- Closes the open top of a robot's electrics tub against clippings and drips.
- Datum: the arm's axis; x lengthwise.
- Tub: x from -160 to 80, y ±120. Its front corners are bevelled by 22 mm, the rear ones by 7. Screws of 3.5 mm at x = -104, -30 and 46, y = ±112. A taller tub starts at x = 80.
- Frame rails, 20 mm wide, cross 5 mm above the tub's rim, their middles at x = -140, -85 and 20.
- Leads with 15 mm plugs pass up at (66; -10, 11, 32, 53), (-8, -73), (-32, -60), (-16, 78), (-104, 92), (-116, 75) and (-120, ±104).
- Hung underneath with M3 screws: four fuse modules at x = -87/-53 and -1/33, y = ±94, and a terminal block at (20, ±59). 160 g in all.
- 2 a year.

With rails only 5 mm above the rim, the lid must be thin and flat, yet carry the modules below it. 3 mm aluminium sheet leaves 2 mm of air. Laser cutting gives the outline and all large holes at once.

The outline follows the tub's bevels and stops 0.5 mm short of the taller tub. Eleven 16 mm holes let each lead through with its plug on; a slit grommet then closes round the lead. That way no lead has to be cut to lift the lid.

The ten M3 holes are tapped through the sheet. The modules are screwed on from below, with no nuts on top to foul a rail. Six turns of thread are plenty for 160 g. The six 4 mm rim holes give the 3.5 mm screws a little play, because the tub is a large plastic part. Their heads are higher than the 2 mm of air, but lie clear of the rails.

The part in build123d (millimetres):

```python
"""Front lid. Keeps rain and clippings out of the front tub"""

import math
from build123d import *

RAIL = 20
HALF = RAIL / 2
TAIL_X = 330
SHEET = 3
TUB_BEVEL = 7
CASTOR_BEVEL = 22
TUB_X = (-160, 80, TAIL_X - HALF)
TUB_HALF = 120
FRONT_LID_SCREWS = [(x, s * (TUB_HALF - 8)) for x in (-104, -30, 46) for s in (-1, 1)]
LID_HOLE = 16  # passes a lead's plug; a slit grommet then goes round the lead
GROMMETS = {"stop": (66, -10), "mini PC": (66, 11), "lower notebook": (66, 32), "upper notebook": (66, 53), "arm": (-8, -73), "ring FPGA": (-32, -60), "clipper": (-16, 78),
            "router": (-104, 92), "lidar": (-116, 75), "left leg": (-120, -104), "right leg": (-120, 104)}
DIODE_AT, DIODE_EAR, BLOCK_AT, BLOCK_EAR = [(x, s * 94) for s in (-1, 1) for x in (-70, 16)], 17, (20, 0), 59
Z = Vector(0, 0, 1)
CUT = Mode.SUBTRACT
PITCH = {2: 0.4, 2.5: 0.45, 3: 0.5, 4: 0.7, 5: 0.8, 6: 1, 12: 1.75}


def both(half, middle=0):
    return middle - half, middle + half


def facing(point, way, across=None):
    """The place at a point whose z runs along way."""
    return Plane(Vector(point), x_dir=across, z_dir=Vector(way)).location


def chamfered(points):
    """An outline; a third number chamfers that corner."""
    out = []
    for before, here, after in zip(points[-1:] + points[:-1], points, points[1:] + points[:1]):
        if len(here) == 2:
            out.append(tuple(here))
            continue
        for other in (before, after):
            share = here[2] / math.dist(here[:2], other[:2])
            out.append(tuple(a + (b - a) * share for a, b in zip(here[:2], other[:2])))
    return out


def polygon(plane, points, r=0):
    with BuildSketch(plane) as outline:
        Polygon(*chamfered(points), align=None)
        if r:
            fillet(outline.vertices(), r)
    return outline.sketch


def holes(d, starts, way, depth, sink=0, point=False, ream=False):
    """Plain holes; sink is the countersink's diameter."""
    return [dict(at=Vector(p), way=Vector(way), d=d, depth=depth, sink=sink, point=point, ream=ream, tap=0) for p in starts]


def tapped(d, starts, way, grip, through=False, fine=None):
    """Tapped holes for screws that go in by grip, or through a wall that thick; fine is a fine thread's pitch."""
    pitch = fine or PITCH[d]
    tap, depth = (grip, grip) if through else (round(grip + 1.6 * pitch, 1), round(grip + 3.4 * pitch, 1))
    return [dict(h, tap=d, tap_depth=tap, fine=fine) for h in holes(round(d - pitch, 2), starts, way, depth, point=not through)]


def drill(table):
    """Cuts a table of holes."""
    tools = []
    for h in table:
        r, depth = h["d"] / 2, h["depth"]
        mouth = (h["tap"] or h["d"]) / 2
        profile = [(0, 0), (h["sink"] / 2, 0), (mouth, h["sink"] / 2 - mouth)] if h["sink"] else [(0, 0), (mouth, 0)]
        if h["tap"] and h["point"]:
            profile += [(mouth, h["tap_depth"]), (r, h["tap_depth"]), (r, depth)]
        else:
            profile += [(mouth, depth)]
        profile += [(0, depth + h["point"] * r / math.tan(math.radians(59)))]
        section = Face(Wire.make_polygon([(a, 0, b) for a, b in profile]))
        tools.append(Solid.revolve(section, 360, Axis.Z).moved(facing(h["at"], h["way"])))
    add(tools, mode=CUT)


UNDER_LID_SCREWS = [(x + d, y) for x, y in DIODE_AT for d in both(DIODE_EAR)] + [(BLOCK_AT[0], BLOCK_AT[1] + d) for d in both(BLOCK_EAR)]


def tub_plan(x, inset=0):
    """The outline of a tub, or of what lies so far inside it; its corners are bevelled."""
    (front, back), half, bevel = (x[0] + inset, x[1] - inset), TUB_HALF - inset, TUB_BEVEL - 0.6 * inset
    lead = CASTOR_BEVEL - 0.6 * inset if x[0] == TUB_X[0] else bevel
    return [(front, -half, lead), (back, -half, bevel), (back, half, bevel), (front, half, lead)]


FRONT_LID_THREADS = tapped(3, [(*p, 0) for p in UNDER_LID_SCREWS], Z, SHEET, through=True)
drilled = True

with BuildPart() as lid:
    with BuildSketch():
        add(polygon(Plane.XY, tub_plan((TUB_X[0], TUB_X[1] - 0.5)), 3))
        with Locations(*FRONT_LID_SCREWS):
            Circle(2, mode=CUT)
        with Locations(*GROMMETS.values()):
            Circle(LID_HOLE / 2, mode=CUT)
    extrude(amount=SHEET)
    if drilled:
        drill(FRONT_LID_THREADS)

result = lid.part
```
